A 280 g spray pump on the front of a helicopter's tank needs a housing that carries it and keeps dirt off, yet lets its strainer be cleaned from the right; 60 a year. Measured forward from the tank's wall, right of the centre plane and up from the ground, the tank has M3 bosses 7 mm proud at 82, 136 right and 226 up, and at 61 right, 100 up. The pump is 44 mm square, stands upright at 31 forward, 106 right, from 96 to 200 up, and has a foot 53 forward with holes at 78 and 134 right, 144 and 184 up; its ports face left and right at 114 up. Two 5 mm leads come from above at 27 forward, 140 and 153 right, and a landing leg limits the width to 178 right.

The housing needs bosses, ears and openings on five sides, so I print it in PA12 powder; at 60 a year no mould would pay. Walls are 2 mm.

It is 62 mm deep and 127 high. The back is open and stands 1 mm off the tank's wall, which closes it. The right side is open for a 2 mm lid, held at four corner bosses, so the strainer can be reached. Two ears, 3 mm thick and with three screw holes between them, rest on the tank's bosses.

Four 8 mm bosses on the front wall meet the pump's foot. Their 2.3 mm holes take thread-forming screws, which need no inserts in nylon. In the lid's bosses the same holes would fall short: the lid comes off each time the strainer is cleaned, and a thread formed in nylon stands only about ten openings. Those four holes are therefore 4 mm, for melted-in M3 inserts, which leaves 2 mm of boss round them. M3 x 8 screws hold the lid and reach 6 mm into the bosses. The left wall has a 16 mm hole for the outlet, and the top two 8 mm holes for sealed leads.

A leaking pump must not stand in liquid, so the floor has a small sump with a 4 mm drip hole.

The part in build123d (millimetres):

```python
"""Pump box. Forward is -x, with the tank's wall at x = -107; y runs to the right from the centre plane, and z up from the ground."""

import math
from build123d import *

X, Y, Z = Vector(1, 0, 0), Vector(0, 1, 0), Vector(0, 0, 1)
CLEAR = {3: 3.4, 4: 4.5, 5: 5.5, 6: 6.6}
PILOT = 2.3  # for 2.9 thread-forming screws in nylon
INSERT = 4  # for melted-in M3 inserts, where screws come out often
GEAR_X = -7
TANK_L = 200
BOSS_H = 7
TANK_FRONT = GEAR_X - TANK_L / 2
BOX_DEPTH, BOX_Y, BOX_Z, BOX_WALL, BOX_SCREWS, BOX_LEADS = 62, (70, 163), (90, 217), 2, [(82, 226), (136, 226), (61, 100)], (140, 153)
BOOT_X = -134
PUMP_AT = (-138, 106, 114)
PUMP_SCREWS = [(y, z) for y in (-28, 28) for z in (30, 70)]


def sin(degrees):
    return math.sin(math.radians(degrees))


def tan(degrees):
    return math.tan(math.radians(degrees))


def outline(points):
    """A face through corners (x, y) or (x, y, radius)."""
    corners = []
    for k, point in enumerate(points):
        here, before, after = (Vector(*p[:2]) for p in (point, points[k - 1], points[(k + 1) % len(points)]))
        if len(point) == 2:
            corners.append([here])
            continue
        u, v = (before - here).normalized(), (after - here).normalized()
        half = u.get_angle(v) / 2
        reach = point[2] / tan(half)
        corners.append([here + u * reach, here + (u + v).normalized() * (point[2] / sin(half) - point[2]), here + v * reach])
    edges = [Edge.make_three_point_arc(*c) for c in corners if len(c) == 3]
    edges += [Edge.make_line(a[-1], b[0]) for a, b in zip(corners, corners[1:] + corners[:1]) if (a[-1] - b[0]).length > 1e-6]
    face = Face(Wire(edges))
    return face if face.normal_at().Z > 0 else -face


def oblong(x0, x1, y0, y1, radius=0):
    return outline([(x, y, radius)[: 3 if radius else 2] for x, y in ((x0, y0), (x1, y0), (x1, y1), (x0, y1))])


def pad(face, z0, z1, mode=Mode.ADD):
    extrude(Pos(0, 0, z0) * face, z1 - z0, dir=Z, mode=mode)


def end_pad(face, x0, x1, mode=Mode.ADD):
    """Extrudes a face drawn in y and z."""
    extrude(Pos(x0, 0, 0) * (Plane.YZ * face), x1 - x0, dir=X, mode=mode)


def block(x0, x1, y0, y1, z0, z1, mode=Mode.ADD):
    pad(oblong(x0, x1, y0, y1), z0, z1, mode)


def boss(d, at, way, length, mode=Mode.ADD):
    add(Solid.make_cylinder(d / 2, length, Plane(Vector(at), z_dir=way)), mode=mode)


def hole(d, at, way, depth):
    boss(d, at, way, depth, Mode.SUBTRACT)


BOX_BACK = TANK_FRONT - 1
BOX_FRONT, PUMP_FOOT = BOX_BACK - BOX_DEPTH, PUMP_AT[0] - 22
LID_Y, LID_SCREWS = BOX_Y[1] - BOX_WALL, [(x, z) for x in (BOX_FRONT + 5, BOX_BACK - 5) for z in (BOX_Z[0] + 5, BOX_Z[1] - 5)]

(y0, y1), (z0, z1), (pump_x, pump_y, pump_z), ear = BOX_Y, BOX_Z, PUMP_AT, TANK_FRONT - BOSS_H
with BuildPart() as box:
    end_pad(oblong(y0, y1 + 5, z0, z1, 3), BOX_FRONT, BOX_BACK)
    fillet(faces().sort_by(Axis.X)[0].edges(), 2)
    block(BOX_FRONT, BOX_BACK, LID_Y, y1 + 5, z0, z1, Mode.SUBTRACT)
    end_pad(oblong(y0 + 4, y1 - 19, z1 - 2, z1 + 16, 4), ear - 3, ear)
    end_pad(oblong(y0 - 16, y0 + 2, z0 + 2, z0 + 18, 4), ear - 3, ear)
    pad(oblong(BOX_FRONT + 6, BOX_FRONT + 26, y0 + 6, y0 + 26, 5), z0 - 9, z0)  # sump with the drip hole
    block(BOX_FRONT + BOX_WALL, BOX_BACK, y0 + BOX_WALL, y1, z0 + BOX_WALL, z1 - BOX_WALL, Mode.SUBTRACT)
    hole(12, (BOX_FRONT + 16, y0 + 16, z0 - 7), Z, 10)
    hole(4, (BOX_FRONT + 16, y0 + 16, z0 - 9), Z, 10)
    for y, z in BOX_SCREWS:
        hole(CLEAR[3], (ear, y, z), -X, 3)
    for y, z in PUMP_SCREWS:
        boss(8, (PUMP_FOOT, pump_y + y, pump_z + z), -X, PUMP_FOOT - BOX_FRONT - 1)
        hole(PILOT, (PUMP_FOOT, pump_y + y, pump_z + z), -X, 8)
    for x, z in LID_SCREWS:
        boss(8, (x, LID_Y, z), -Y, 11)
        hole(INSERT, (x, LID_Y, z), -Y, 9)
    hole(16, (pump_x, y0, pump_z), Y, BOX_WALL)
    for y in BOX_LEADS:
        hole(8, (BOOT_X, y, z1), -Z, BOX_WALL)

result = box.part
```
